Two of these side by side form the rear strut of a toggle clamp, 10,000 a year in all. Take the fixed pivot D as datum.

At D a 4.96 mm rivet clamps each one against the end of a hardened bush, 6.95 mm across and 7 mm long. The rivet and bush turn with it. At C, 19 mm away, it turns freely on another 6.95 mm bush. There it shares a 13.4 mm gap between two fork cheeks with its twin and a 7 mm spacer.

A flat shoulder lies 8 mm below D. At full opening the end at C comes to rest on a flat steel arm whose face is then 6 mm from C's centre, whatever the angle.

The pair carries 7,550 N in compression, so 3,775 N each. Expect dust, spatter and occasional oil.

With 3.2 mm of width for each at C, I use 3 mm strip, which leaves 0.4 mm of play across the pair. A flat plate with two holes is a blanking job, in S355.

The end at C must stop on the arm 6 mm from its centre at any angle, so it is a full 6 mm radius. The same radius at D clears the shoulder by 2 mm, and the plate is 12 mm wide throughout.

The hole at D is 5 mm for the clamped rivet: 3,775 / (3 × 4.96) = 254 MPa in bearing. At C the hole is 7 mm and runs on the bush at 181 MPa. Only 2.5 mm of steel is left round that hole, less than the strip's thickness, and punching it to size would bulge the edge. Both holes are pierced small, then drilled and reamed in one jig, which also fixes the 19 mm centres.

The model, in OpenSCAD:

```openscad
// Link.

$fn = 96;

C_TO_D = 19;
BEARING_D = 7;
LINK_W = 12;
LINK_T = 3;
RIVET_SEAT_D = 5;

module link() {
    linear_extrude(height = LINK_T, center = true)
        difference() {
            hull() {
                circle(d = LINK_W);
                translate([C_TO_D, 0]) circle(d = LINK_W);
            }
            circle(d = RIVET_SEAT_D);
            translate([C_TO_D, 0]) circle(d = BEARING_D);
        }
}

link();
```
